Under a mower's sheet deck two cross members carry the deck's load out to its lifting lugs. We make 600 a year.

Take the deck's flat underside and the machine's middle as datum. The member runs between two side skirts whose inner faces are 920 mm apart; the skirts join the deck with a 3 mm inside radius. Lugs meet it 428 mm either side of the middle. Its share of the load is 520 N, to be taken at mid-span. A thin cover lies 50 mm below the deck and needs M6 fixing points on the member at the middle and 290 mm either side, 16 mm inboard of its outer face. The member also closes off the belts' space from thrown grass.

520 N at the middle of an 856 mm span gives 111 N m. A folded angle, 50 mm deep with a 28 mm foot in 2.5 mm S235, carries that at about 79 MPa beside the middle hole, if the deck that it is welded to does no more than keep it from bending sideways. Quite free, an angle also bends sideways, and this one would reach about 100 MPa, still well under the steel's 235. The rest is margin for bumps.

The upright leg makes the wall of the belts' space, and the foot gives the cover a flat seat at the right depth. So one fold does both jobs. The foot has three 8.7 mm holes for M6 clinch nuts, since 2.5 mm is too thin to tap.

It is 920 mm long and is welded to both skirts. The upper corners are cut off by 4 mm, to clear the bend between deck and skirt.

The model, in OpenSCAD:

```openscad
// Deck brace. It runs from skirt to skirt, and carries the engine's weight out to the lugs. Its outer face is x = 0.

$fn = 96;

DECK_T = 3;
DECK_W = 926;
BRACE_T = 2.5;
BRACE_H = 50;
BRACE_FOOT = 28;
BRACE_SCREW_INSET = 16;
BRACE_SCREW_YS = [-290, 0, 290];
CLINCH_HOLE = 8.7;  // for the M6 clinch nuts

half = DECK_W / 2 - DECK_T;
chamfer = DECK_T + 1;
bend_r = BRACE_T;  // inside radius of the fold
eps = 0.01;

// The area within the fold, t in from the outer faces, and longer by over at its open sides.
module within_fold(t, over = 0) {
    hull() {
        translate([-BRACE_T - bend_r, -BRACE_H + BRACE_T + bend_r])
            circle(bend_r + BRACE_T - t);
        polygon([
            [-BRACE_FOOT - over, -BRACE_H + t],
            [-t, over],
            [-BRACE_FOOT - over, over]
        ]);
    }
}

// The section of the folded sheet: x across the brace, y up.
module folded() {
    difference() {
        within_fold(0);
        within_fold(BRACE_T, eps);
    }
}

// Cuts the upper corner at the +y end.
module end_chamfer() {
    translate([-BRACE_T - 1, 0, 0])
        rotate([90, 0, 90])
            linear_extrude(BRACE_T + 2)
                polygon([
                    [half - chamfer - eps, eps],
                    [half + eps, -chamfer - eps],
                    [half + eps, eps]
                ]);
}

difference() {
    rotate([90, 0, 0])
        linear_extrude(2 * half, center = true)
            folded();

    end_chamfer();
    mirror([0, 1, 0]) end_chamfer();

    for (y = BRACE_SCREW_YS)
        translate([-BRACE_SCREW_INSET, y, -BRACE_H])
            cylinder(h = 3 * BRACE_T, d = CLINCH_HOLE, center = true);
}
```
